This piece carries everything fixed in a micro servo, and sets its gear centres. Origin: middle of the lower seam, Z up, mm. The upper seam is at 6.0, and the piece passes a 16.5 x 8.5 opening.

- Motor 4.0 across, from below at X 4.0, front face at 4.9; its 1.7 pinion passes upward.
- Potentiometer 5.8 x 1.9, from above at X -3.9, face at 4.75; terminal tab 3.0 x 1.1 hangs 1.6 below it at X -6.3, its outer side cut to a 5.6 round about the potentiometer's axis.
- Steel pin 0.6 at X 0.1, foot at 3.5. A 6.7 wheel turns on it, underside 5.05; a 6.8 wheel at X -3.9, underside 5.85.
- Board 9.1 x 6.8 from X -7.35, top at 0.6; its corner at (-7.35, -3.4) is notched 1.35 in X and 1.4 in Y, to clear the screw column.
- Top cover: 0.82 hole at (-7.1, 3.1), 0.82 x 1.3 slot at (6.8, 0).
- Bottom cover: lip 0.5 high, 0.3 inside the outline, left out within 2.1 of both outer faces at the three screw corners and over 4.0 at the lead notch; dovetailed lead notch at -X, 2.9 wide outside and 3.5 inside, floor at -3.1, for three 0.75 cores.
- 0.8 screws at (-7.1, -3.1) and (7.1, ±3.1).

Yearly need: 500,000.

Three axes must keep their distances, so all three seats are moulded in one piece. PA6 fills the 0.55 mm walls and keeps it light.

Motor and potentiometer seats are 0.04 mm oversize, with three flats that touch a circle 0.06 under size. The flats centre the bought part and yield to it, where a full press fit would strain the thin walls. The pin's bore is tight all round at 0.59 mm.

A recess 7.1 mm wide and 1.25 deep takes the lower wheels. A boss in it lifts the first gear 0.3 mm off the floor. The motor's shoulder is cut away under that wheel.

Two 0.8 mm pegs locate the top cover. Ribs stop the board at 0.6 mm, and a rebate takes the bottom cover's lip. At the lead end a dovetailed tongue reaches down to Z -2.5 and leaves 0.6 mm for the 0.75 mm cores, so it grips them and can't be pulled outward. Thick corners beside the well are cored against sink marks.

The part in CadQuery (millimetres):

```python
"""Middle case."""

import math
import cadquery as cq

LENGTH, WIDTH, CORNER_R = 16.2, 8.2, 0.6
BOTTOM_H, MIDDLE_H = 3.8, 6.0
EDGE_R = 0.2
WALL, INNER_R, DRAFT = 0.55, 0.25, 0.5
LAP_T, LAP_H, LAP_LEAD_IN = 0.25, 0.5, 0.1  # lip of the bottom cover
RECESS_D, SUNK = 7.1, 1.25  # the first wheel and the potentiometer lie below the gear floor
RIB_T, RIB_OUT, RIB_XS = 0.5, 0.55, (-4.4, 0.6)  # ribs that hold the board
CORINGS, CORING_D = [(-7.05, 1.75), (-7.05, -1.75), (-5.85, -3.1)], 0.7
SEAM_PLAY = 0.05
SEAT_PLAY, SEAT_CRUSH = 0.04, 0.06  # motor and potentiometer: free all round, and centred by three flats
PIN_PRESS, CRUSH = 0.01, 0.03  # small bores: tight all round, and across their flats
LEAD_IN = 0.2
SMALL_LEAD_IN = 0.08
OUTPUT_X = -3.9
CENTRES, MOTOR_CENTRES = 4.0, 3.9
PIN_X = OUTPUT_X + CENTRES
MOTOR_X = PIN_X + MOTOR_CENTRES
PIN_BOSS_D = 1.6
SCREW_INSET = 1.0
SCREW_X, SCREW_Y = LENGTH / 2 - SCREW_INSET, WIDTH / 2 - SCREW_INSET
UPPER_SCREW = (-SCREW_X, -SCREW_Y)
LOWER_SCREWS = [(SCREW_X, -SCREW_Y), (SCREW_X, SCREW_Y)]  # the second keeps the seams shut at the back
CASE_SCREWS = [UPPER_SCREW, *LOWER_SCREWS]
FREE_CORNER = (-SCREW_X, SCREW_Y)
CASE_CLEAR = 0.95
COLUMN_R = 0.9
PEG_D = 0.8
PEG_H = 0.9
PEG_X = 6.8
ROUND_PEG, SLOT_PEG = FREE_CORNER, (PEG_X, 0)
FIRST_GAP = 0.3
PIN_D = 0.6
PIN_DEPTH = 2.5
FIRST_Z = FIRST_GAP - SUNK
MOTOR_D = 4.0
MOTOR_DEPTH, SLEEVE_L, PINION_HOLE = 1.1, 3.0, 2.4  # the bottom cover backs the motor up
POT_D = 5.8
POT_H = 1.9
POT_LEDGE = 0.7
POT_GRIP_L = 1.0
TAB_W = 3.0
BOARD_T = 0.6
WIRE_D, LEAD_Z = 0.75, 1.0
LEAD_SLOT_W, LEAD_PINCH, DOVETAIL, TONGUE_LEAD_IN = 2.9, 0.15, 60, 0.25


def level(z):
    return cq.Workplane("XY", origin=(0, 0, z))


def plan(inset=0.0):
    """The outline of the case, set in all round."""
    return (
        cq.Sketch()
        .rect(LENGTH - 2 * inset, WIDTH - 2 * inset)
        .vertices()
        .fillet(max(CORNER_R - inset, INNER_R))
    )


def corner(screw, radius):
    """A round about a case screw or peg, run out through both walls of its corner."""
    x, y = (at + math.copysign(radius, at) for at in screw)
    return (
        cq.Sketch()
        .rect(4 * radius, 4 * radius)
        .vertices()
        .fillet(radius)
        .moved(cq.Location(cq.Vector(x, y, 0)))
    )


def lead_slot(play=0.0):
    """The notch for the lead in plan: a dovetail, so that a pull on the lead can't bend the tongue out."""
    outer = LEAD_SLOT_W / 2 - play
    inner = outer + WALL / math.tan(math.radians(DOVETAIL))
    x = -LENGTH / 2
    return level(0).polyline([(x, -outer), (x + WALL, -inner), (x + WALL, inner), (x, outer)]).close()


def board_ribs():
    points = [(x, side * (WIDTH / 2 - WALL)) for x in RIB_XS for side in (1, -1)]
    return level(BOARD_T).pushPoints(points).rect(RIB_T, 2 * RIB_OUT)


def crush_bore(shaft, play, crush):
    """A bore with three flats, one of them toward +X, which centre what is pressed in and give way to it."""
    flat = (shaft - crush) / 2
    half = flat * math.sqrt(3)
    return (
        cq.Sketch()
        .circle((shaft + play) / 2)
        .polygon([(flat, -half), (flat, half), (-2 * flat, 0), (flat, -half)], mode="i")
    )


def cone(x, z, bottom_r, top_r, height):
    return cq.Workplane(obj=cq.Solid.makeCone(bottom_r, top_r, height, cq.Vector(x, 0, z)))


def middle_case_skin():
    """The outside of the middle case, solid. Z = 0 is the lower seam."""
    return level(0).placeSketch(plan()).extrude(MIDDLE_H, taper=DRAFT)


under, recess, seat = MIDDLE_H - WALL, MIDDLE_H - SUNK, MIDDLE_H - MOTOR_DEPTH
well = recess - POT_H
columns = [corner(screw, COLUMN_R) for screw in CASE_SCREWS]

# Rebate for the lip of the bottom cover, with a flared mouth
rebate = (
    level(0)
    .placeSketch(plan(WALL - LAP_T - SEAM_PLAY))
    .extrude(LAP_H + SEAM_PLAY)
    .union(
        level(0)
        .placeSketch(plan(WALL - LAP_T - SEAM_PLAY - SMALL_LEAD_IN))
        .extrude(SMALL_LEAD_IN, taper=45)
    )
    .cut(level(0).placeSketch(*columns).extrude(MIDDLE_H))
    .cut(lead_slot(SEAM_PLAY).extrude(MIDDLE_H))
)

room = (
    level(0)
    .placeSketch(plan(WALL))
    .extrude(under, taper=DRAFT)
    .faces(">Z")
    .edges()
    .fillet(EDGE_R)
    .cut(level(0).placeSketch(*columns).extrude(under, taper=-DRAFT))
)

# Floor of the recess, well for the potentiometer, boss for the pin, sleeve for the motor, and the ribs that tie them
recess_floor = (
    level(recess - WALL)
    .moveTo(PIN_X, 0)
    .circle(RECESS_D / 2 + WALL)
    .extrude(MIDDLE_H)
    .moveTo(PIN_X - LENGTH / 2, 0)
    .rect(LENGTH, WIDTH)
    .extrude(MIDDLE_H)
)
well_floor = (
    level(well - WALL)
    .moveTo(OUTPUT_X, 0)
    .circle(POT_D / 2 + WALL)
    .extrude(MIDDLE_H)
    .moveTo(OUTPUT_X, 0)
    .rect(POT_D / 2, WIDTH)
    .extrude(MIDDLE_H)
    .moveTo(OUTPUT_X - WIDTH / 2, 0)
    .rect(WIDTH, TAB_W + WALL)
    .extrude(MIDDLE_H)
    .moveTo(OUTPUT_X - WIDTH / 2, -WIDTH / 2)
    .rect(WIDTH, WIDTH)
    .extrude(MIDDLE_H)
    .moveTo(PIN_X, 0)
    .circle(PIN_BOSS_D / 2)
    .extrude(MIDDLE_H)
    .moveTo(PIN_X, 0)
    .rect(CENTRES, RIB_T)
    .extrude(MIDDLE_H)
    .moveTo(MOTOR_X, 0)
    .rect(RIB_T, WIDTH)
    .extrude(MIDDLE_H)
)
sleeve_r = MOTOR_D / 2 + WALL
room = (
    room.cut(recess_floor)
    .cut(well_floor)
    .cut(cone(MOTOR_X, seat - SLEEVE_L, sleeve_r, sleeve_r + SEAM_PLAY, MOTOR_DEPTH + SLEEVE_L))
)

# Ribs that the board stops on
room = room.cut(board_ribs().extrude(MIDDLE_H, taper=-DRAFT)).union(rebate)

# Tongue that pinches the lead; its corners lead it into the notch
tongue = (
    lead_slot(SEAM_PLAY)
    .extrude(-(BOTTOM_H - LEAD_Z - (WIRE_D - LEAD_PINCH) / 2))
    .faces("<Z")
    .edges("not |Y")
    .chamfer(TONGUE_LEAD_IN)
)

case = middle_case_skin().cut(room).union(tongue)

# Pegs that set the top cover; recess, and thrust boss of the first gear
case = (
    case.union(level(MIDDLE_H).pushPoints([ROUND_PEG, SLOT_PEG]).circle(PEG_D / 2).extrude(PEG_H))
    .faces(">Z")
    .edges()
    .chamfer(LEAD_IN)
    .cut(level(recess).moveTo(OUTPUT_X, 0).circle(RECESS_D / 2).extrude(SUNK))
    .cut(level(recess).moveTo(PIN_X, 0).circle(RECESS_D / 2).extrude(SUNK))
    .union(level(recess).moveTo(PIN_X, 0).circle(PIN_BOSS_D / 2).extrude(FIRST_GAP))
)

# Well for the potentiometer. Its terminal tab finds the slot in the ledge before the flats take hold
pot_r = (POT_D + SEAT_PLAY) / 2
ledge_opening = (
    level(well)
    .moveTo(OUTPUT_X, 0)
    .circle(POT_D / 2 - POT_LEDGE)
    .extrude(-WALL)
    .moveTo(OUTPUT_X - POT_D / 2, 0)
    .rect(POT_D, TAB_W + 2 * SEAM_PLAY)
    .extrude(-WALL)
    .intersect(level(well).moveTo(OUTPUT_X, 0).circle(pot_r).extrude(-WALL))
)
case = (
    case.cut(
        level(well)
        .moveTo(OUTPUT_X, 0)
        .placeSketch(crush_bore(POT_D, SEAT_PLAY, SEAT_CRUSH))
        .extrude(POT_H)
    )
    .cut(level(recess).moveTo(OUTPUT_X, 0).circle(pot_r).extrude(-(POT_H - POT_GRIP_L - LEAD_IN)))
    .cut(cone(OUTPUT_X, recess - LAP_LEAD_IN, pot_r, pot_r + LAP_LEAD_IN, LAP_LEAD_IN))
    .cut(cone(OUTPUT_X, well + POT_GRIP_L, POT_D / 2 - SEAT_CRUSH, pot_r, LEAD_IN))
    .cut(ledge_opening)
)

# Seat of the pin
case = case.cut(
    level(MIDDLE_H - PIN_DEPTH)
    .moveTo(PIN_X, 0)
    .placeSketch(crush_bore(PIN_D, -PIN_PRESS, CRUSH))
    .extrude(PIN_DEPTH)
).cut(
    cone(
        PIN_X,
        MIDDLE_H + FIRST_Z - 2 * SMALL_LEAD_IN,
        PIN_D / 2 - SMALL_LEAD_IN,
        PIN_D / 2 + SMALL_LEAD_IN,
        2 * SMALL_LEAD_IN,
    )
)

# Sleeve of the motor. The shoulder that the motor stops on is open under the first wheel
case = (
    case.cut(
        level(seat - SLEEVE_L)
        .moveTo(MOTOR_X, 0)
        .placeSketch(crush_bore(MOTOR_D, SEAT_PLAY, SEAT_CRUSH))
        .extrude(SLEEVE_L)
    )
    .cut(cone(MOTOR_X, seat - SLEEVE_L, MOTOR_D / 2 + LEAD_IN, MOTOR_D / 2 - LEAD_IN, 2 * LEAD_IN))
    .cut(level(seat).moveTo(MOTOR_X, 0).circle(PINION_HOLE / 2).extrude(MOTOR_DEPTH))
    .cut(level(0).pushPoints(CASE_SCREWS).circle(CASE_CLEAR / 2).extrude(MIDDLE_H))
)

# Cored between the well and the walls, and under the peg, against sink marks
case = case.cut(level(well - WALL).pushPoints(CORINGS).circle(CORING_D / 2).extrude(POT_H)).cut(
    level(recess - WALL).pushPoints([ROUND_PEG]).circle(CORING_D / 2).extrude(SUNK)
)

result = case
```
